- A camera lift has two arms, each of two parallel links 332 mm long. This part ties an arm's links together so that they move as one: near mid-length on the upper arm, and 40 mm from the base pivot on the lower.
- The links' inner faces are 76 mm apart. Each link is 8 mm thick and 28 mm wide, with a countersunk M5 hole on its middle line.
- A second pair of links swings close by, so the part stays within the links' width.
- Load: the turning camera head twists the arm with up to 1.5 N m. That is 18 N up on one link and down on the other, at 84 mm between link centres.
- Wet, dirty surroundings; light weight helps, as the lift carries it.
- 120 a year.

A plain round bar does this job. Its length is the 76 mm between the links, and its two faced ends keep them parallel.

At 14 mm diameter it is half the links' width, so it cannot touch the other arm. Even if it took the whole 1.5 N m in bending, the stress at the threaded ends would be 1,500 / 265 = 6 MPa. Strength is therefore no concern. The diameter gives the ends a flat seat and leaves 4.5 mm of metal round an M5 thread.

The threads are 10 mm deep. A 16 mm countersunk screw goes through the 8 mm link and leaves 8 mm in the spacer. Aluminium 6061 keeps the weight to about 30 g, and anodising protects it. The bar is turned half from each end, with 0.5 mm chamfers.

The part in CadQuery (millimetres):

```python
"""Link spacer."""

from math import radians, tan
import cadquery as cq

PITCH = {5: 0.8}
LINK_Y = 38
SPACER_D = 14


def tapped(size, depth):
    """Blind threads, drilled two pitches deeper."""
    drill_r = (size - PITCH[size]) / 2
    drill_end = LINK_Y - depth - 2 * PITCH[size]
    return (
        cq.Workplane("XZ")
        .polyline([
            (0, LINK_Y),
            (size / 2, LINK_Y),
            (size / 2, LINK_Y - depth),
            (drill_r, LINK_Y - depth),
            (drill_r, drill_end),
            (0, drill_end - drill_r / tan(radians(59))),
        ])
        .close()
        .revolve(360, (0, 0, 0), (0, 1, 0))
    )


thread = tapped(5, 10)

spacer = (
    cq.Workplane("XY")
    .circle(SPACER_D / 2)
    .extrude(LINK_Y, both=True)
    .faces("<Z or >Z")
    .edges()
    .chamfer(0.5)
    .cut(thread)
    .cut(thread.mirror("XY"))
)

result = spacer
```
